A 4-litre HDPE tank is blown without a filling opening. Design the neck that is added to it. The tank's carrying handle also hangs on it.

Datum: the flat face of the tank's boss, z outward.

1. The boss is 41 mm across. Its end wall is 2.6 mm thick, with a drilled hole of 30 mm.
2. The handle has an eye 3 mm thick with a 34 mm hole, lying on the boss. Its grip is 64 mm from the hole's axis. It must stay on with the cap on or off.
3. The cap has a 34 × 3 mm thread. Its flat gasket, 27 mm inside and 34 mm outside, seals at z 15.7.
4. The tank is filled under a tap.
5. Carrying load is 50 N, or 100 N when snatched up.
6. Water and detergent. The joint must stay tight for life.
7. 12,000 a year.

The tank is HDPE, so the neck is too, and the two are spin-welded with no seal to age. A spigot 7 mm long enters the hole. It tapers from 29.6 mm at the tip to 30.8 mm at the collar, so it starts freely and binds as it is driven home. In the wall it overlaps the hole by 0.18 to 0.4 mm a side, which is there to melt. A spigot that just fills the hole, 30.06 mm at the collar, would overlap by 0.03 mm a side at most, less than a drilled hole varies, and too little to melt into a tight weld. The weld band in the wall is 30 × π × 2.6 = 245 mm², so 100 N straight outward puts 0.4 MPa on it. Pulled at the grip, 64 mm off the axis, it also tips the neck with 6400 N mm, which adds 6400 / (π × 15² × 2.6) = 3.5 MPa. The 3.9 MPa in all is well under the 14 MPa or so at which HDPE yields in shear, so a full weld holds.

Next to the tank is a plain collar, 33.6 mm across and 3.2 mm long, for the handle's eye. It leaves the eye 0.2 mm a side and 0.2 mm of end play. A collar of the eye's own size, 34 mm across and 3 mm long, would leave neither, so the eye would rub and melt while the neck spins in it. Above the collar a flange 41 mm across and 2.1 mm thick traps the eye, so the cap plays no part in holding the handle. The handle has to go on before welding.

The thread runs from above the flange to the mouth at 15.7 mm, where a flat rim meets the gasket. Two slides form thread and flange. The bore widens from 25.6 mm at the tank to 27.6 mm at the mouth, which releases the core and leaves a wide opening for the tap.

The part in FreeCAD (millimetres):

```python
"""Filler neck."""

import FreeCAD as App
import Part
from FreeCAD import Vector

CAP_GAP = 1.3
FILLER_D = 34
FILLER_FACE = 161
FILLER_BORE = 30
FILLER_Y = 178
EYE_T = 3


def lathe(profile):
    """A piece that is one revolved profile."""
    points = [Vector(radius, 0, depth) for radius, depth in profile]
    section = Part.Face(Part.makePolygon(points + points[:1]))
    return section.revolve(Vector(0, 0, 0), Vector(0, 0, 1), 360)


FILLER_MOUTH = FILLER_Y - CAP_GAP - FILLER_FACE


def make_filler_neck():
    """Spin-welded into the solution tank, whose hole its spigot overlaps by up to 0.4 a side. Its flange traps the handle, with the cap on or off; the handle's eye has 0.2 of play, so that the neck can spin in it."""
    r, spigot = FILLER_D / 2, FILLER_BORE / 2
    return lathe([
        (spigot - 2.2, -7),
        (spigot - 0.2, -7),
        (spigot + 0.4, 0),
        (r - 0.2, 0),
        (r - 0.2, EYE_T + 0.2),
        (r + 3.5, EYE_T + 0.2),
        (r + 3.4, EYE_T + 2.3),
        (r, EYE_T + 2.3),
        (r, FILLER_MOUTH - 0.5),
        (r - 0.5, FILLER_MOUTH),
        (r - 3.2, FILLER_MOUTH),
    ])


result = make_filler_neck()
Part.show(result)
```
